Wanted: a seal between an aluminium connection box and its 3 mm steel lid, on a robot that works in milling dust and is washed down now and then.

- Box: 190 × 80 mm outside, with an opening of 146 × 66 mm and 12 mm corners, both centred on the datum.
- Lid: 189 × 79 mm, with a centred slot of 118 × 42 mm for the cables' grommet.
- Screws: four M4 at ±84 and ±28 mm.
- The lid is opened for cable repairs, and the seal must then serve again.
- Room for the seal, uncompressed: 3 mm.
- Protection: IP65, from 5 to 40 °C, indoors.
- Each robot has two boxes, which makes 240 seals a year.

Closed-cell EPDM sponge stands water and ageing and springs back when the lid comes off, which a liquid sealant wouldn't do. A flat piece can be cut from sheet without a mould.

The outline is 189 × 79 mm, so half a millimetre stays free all round and no rubber stands out of the joint. Inside it follows the box's opening. That leaves 21.5 mm of land at the ends, where the screws and their spacers pass through 9 mm holes, and 6.5 mm along the sides. At least 6 mm of sponge is left round each hole.

The long sides have no screws for 168 mm, so the seal must make up for some bending of the lid. Solid EPDM of 60 Shore A, 2 mm thick and squeezed by 0.4 mm, or 20%, can't do that: it takes about 0.8 MPa, or 5.2 N per mm of side. The lid's slot leaves a strip of 18.5 × 3 mm there, which would bow by 5.2 × 168⁴ / (384 × 200,000 × 41.6) = 1.3 mm even with its ends held stiffly. The push fades as the lid gives way, so the two would settle with at best about 0.4 / (1 + 1.3 / 0.4) = 0.1 mm of squeeze in the middle, or 5%. The sheet's thickness alone can vary by more than that, so a solid seal would miss IP65.

The seal is therefore soft sponge, 3 mm thick, which takes up all the room there is. A spacer round each screw stops the lid 2 mm from the box and so sets the squeeze to 1 mm, or a third. At about 0.05 MPa, or 0.33 N per mm, the strip bows by 5 × 0.33 × 168⁴ / (384 × 200,000 × 41.6) = 0.4 mm at most, with its ends free to tilt, and 0.6 mm of squeeze is left in the middle, or 20%. Thin sheet, and the set that sponge takes under the lid, come off this. That seal is still to be tested with water, both new and after the lid has been off.

The spacers are asked of the lid's designer: four for each lid, of stainless steel, 8 mm outside, 4.3 mm inside and 2 mm long. Without them the screws would crush the sponge and bend the lid.

The part in CadQuery (millimetres):

```python
"""Box gasket."""

import cadquery as cq

BOX = (190, 80, 70)


def both(v, middle=0):
    return [middle - v, middle + v]


BOX_ROOM = (146, 66)
BOX_CORNER = 12
BOX_GASKET = 3  # soft closed-cell EPDM sponge, which the spacers let the lid squeeze to 2
BOX_LID_SCREWS = (both(84), both(28))

opening = (
    cq.Workplane("XY")
    .rect(*BOX_ROOM)
    .extrude(BOX_GASKET)
    .edges("|Z")
    .fillet(BOX_CORNER)
)

screws = (
    cq.Workplane("XY")
    .pushPoints([(x, y) for x in BOX_LID_SCREWS[0] for y in BOX_LID_SCREWS[1]])
    .circle(4.5)  # room for a spacer of 8 round each screw
    .extrude(BOX_GASKET)
)

result = (
    cq.Workplane("XY")
    .rect(BOX[0] - 1, BOX[1] - 1)
    .extrude(BOX_GASKET)
    .edges("|Z")
    .fillet(2)
    .cut(opening)
    .cut(screws)
)
```
